Design the piece that holds the right end of a combat robot's 19 mm pivot tube in its slot. Positions are from the tube's axis and the robot's centreline. The slot, 19.4 mm high at its mouth, opens rearward through a chassis face 8.5 mm behind the axis and spans 40 to 58.4 mm sideways. A bolt points rearward from the tube at 42.7 mm; its 10 mm head lies 14.5 to 19 mm behind the axis and must be kept from swinging upward. A 3 mm spring wire hooks under its shank, reaching 6 mm below the axis and 49 mm sideways. The chassis limits the piece at 60 mm sideways and 14.5 mm above the axis; its underside may go 22.5 mm below. The bolt brings 3.2 N m in use and up to 12.5 N m if the winder stalls. Three a year, exposed to knocks.

The piece has two jobs: to squeeze the tube and to catch the bolt's head. A tongue 18.6 mm high enters the slot and ends in a saddle of the tube's own radius. The body stops 0.8 mm short of the chassis face, so the screws' force goes into the tube.

The head sits in a 10.6 mm round pocket whose roof stops it turning. At 12.5 N m the head pushes with 12.5 / 0.01675 = 746 N; on the 7.7 × 4.5 mm that the clamp covers, that is 22 MPa, which solid ABS can bear. A 2 mm back closes the pocket.

Three thread-forming screws hold the clamp, two below the tube and one above. The lower heads are sunk 5 mm, out of reach of knocks; the upper one stands slightly proud of the chamfered edge. 

It prints solid on its rear face with the tongue up; supports fill the counterbores.

The part in FreeCAD (millimetres):

```python
"""Right tube clamp.

x counts from the robot's centreline, y rearward from the chassis' front face, z up from the ground.
The tube's axis lies at y = REAR_Y = 121.5, z = AXLE_Z = 26.
"""

from math import acos, atan2, degrees, hypot
import FreeCAD as App
import Part
from FreeCAD import Vector

FIT = 0.2  # round a bought part in a printed pocket
BOTTOM = 3.5
TOP = 42
BLOCK_IN = 40
BLOCK_OUT = 70
BLOCK_REAR = 130
LENGTH = 136
ROOF = 1.5  # the block's top runs on over its tube clamp
TUBE_SCREW_CLEAR = 3.4
TUBE_SCREW_HEAD = 5.5
PITCH = 3
TEETH = 28
FRONT_BELT, REAR_BELT = 222, 153
FRONT_SPAN, REAR_SPAN = ((length - TEETH * PITCH) / 2 for length in (FRONT_BELT, REAR_BELT))
AXLE_Z, FRONT_Y = 26, 18
MOTOR_Y = FRONT_Y + FRONT_SPAN
REAR_Y = MOTOR_Y + REAR_SPAN
SHOULDER_D = 6
SHOULDER_HEAD = 10
SHOULDER_HEAD_HEIGHT = 4.5
SHORT_SHOULDER = 5
TUBE_D = 19
TUBE_HALF = 58
CLAMP_GAP, TUBE_END_PLAY = 0.8, 0.4
CLAMP_SEAT, CLAMP_BACK = 138.5, 5  # where the screws' heads bear, and how much thicker the clamps are round them and behind the anchor bolts
TUBE_SCREWS = ((55, 38.8), (45, 11.5), (55, 11.5))  # x, z
WIRE, COIL_R, COIL_PITCH, COIL_TURNS, COIL_FROM = 3, 11.6, 3.1, 6, 19.7  # music wire EN 10270-1 DH: 1200 MPa armed, of 1290 allowed
HOOK_LENGTH = 6
HOOK_R = (SHOULDER_D + WIRE) / 2
ARM_RAISED = 70
BEAM_UNDER = 22
BEAM_BACK = 42
BOLT_LINE = (BEAM_UNDER + BEAM_BACK) / 2
LEG_BOLT = (29, BOLT_LINE)
TAIL_WIDTH = 10
TUBE_R = TUBE_D / 2
LEG_ANGLE = 180 - ARM_RAISED - degrees(atan2(LEG_BOLT[1], LEG_BOLT[0]) + acos((COIL_R + HOOK_R) / hypot(*LEG_BOLT)))
COIL_ARC = 360 * COIL_TURNS + LEG_ANGLE
ANCHOR_X = round(COIL_FROM + COIL_PITCH * COIL_ARC / 360 + HOOK_R, 1)
TAIL_IN = BLOCK_OUT - TAIL_WIDTH


def slab(x0, x1, y0, y1, z0, z1):
    """A block between two corners."""
    return Part.makeBox(x1 - x0, y1 - y0, z1 - z0, Vector(x0, y0, z0))


def anchor_room():
    """The pocket for a spring's hook in the right rear block and its clamp, whose back closes it.
    Its round roof is the seat of the anchor bolt's head, which keeps the springs, or a stalled winder, from turning the tube."""
    front, rear = REAR_Y + TUBE_R / 2, REAR_Y + TUBE_R + SHORT_SHOULDER + SHOULDER_HEAD_HEIGHT + CLAMP_GAP + FIT
    return [
        slab(BLOCK_IN - 1, ANCHOR_X + HOOK_LENGTH + 1.5, front, rear, AXLE_Z - HOOK_R - WIRE, AXLE_Z),
        Part.makeCylinder(SHOULDER_HEAD / 2 + 1.5 * FIT, rear - front, Vector(ANCHOR_X, front, AXLE_Z), Vector(0, 1, 0)),
    ]


rear = CLAMP_SEAT + CLAMP_BACK
top = TOP - ROOF - FIT
clamp = slab(BLOCK_IN, TAIL_IN - FIT, BLOCK_REAR + CLAMP_GAP, rear, BOTTOM, top)
top_rear = [e for e in clamp.Edges if e.CenterOfMass.y > rear - 0.01 and e.CenterOfMass.z > top - 0.01]
clamp = clamp.makeChamfer(CLAMP_BACK, top_rear)

# the tongue that presses on the tube
tongue = slab(BLOCK_IN, TUBE_HALF, REAR_Y + TUBE_R / 2, LENGTH, AXLE_Z - TUBE_R + FIT, AXLE_Z + TUBE_R - FIT)
clamp = clamp.fuse(tongue).removeSplitter()
tube = Part.makeCylinder(TUBE_R, TUBE_HALF - BLOCK_IN + TUBE_END_PLAY, Vector(BLOCK_IN, REAR_Y, AXLE_Z), Vector(1, 0, 0))
clamp = clamp.cut(tube)
for room in anchor_room():
    clamp = clamp.cut(room)

for x, z in TUBE_SCREWS:
    start = Vector(x, rear, z)
    clamp = clamp.cut(Part.makeCylinder(TUBE_SCREW_CLEAR / 2, rear - BLOCK_REAR, start, Vector(0, -1, 0)))
    clamp = clamp.cut(Part.makeCylinder(TUBE_SCREW_HEAD / 2 + 0.75, CLAMP_BACK, start, Vector(0, -1, 0)))

# the top hole is open to the roof
x, z = TUBE_SCREWS[0]
clamp = clamp.cut(slab(x - TUBE_SCREW_CLEAR / 2, x + TUBE_SCREW_CLEAR / 2, BLOCK_REAR, 2 * rear - BLOCK_REAR, z, z + TUBE_SCREW_CLEAR))

result = clamp.removeSplitter()
Part.show(result)
```
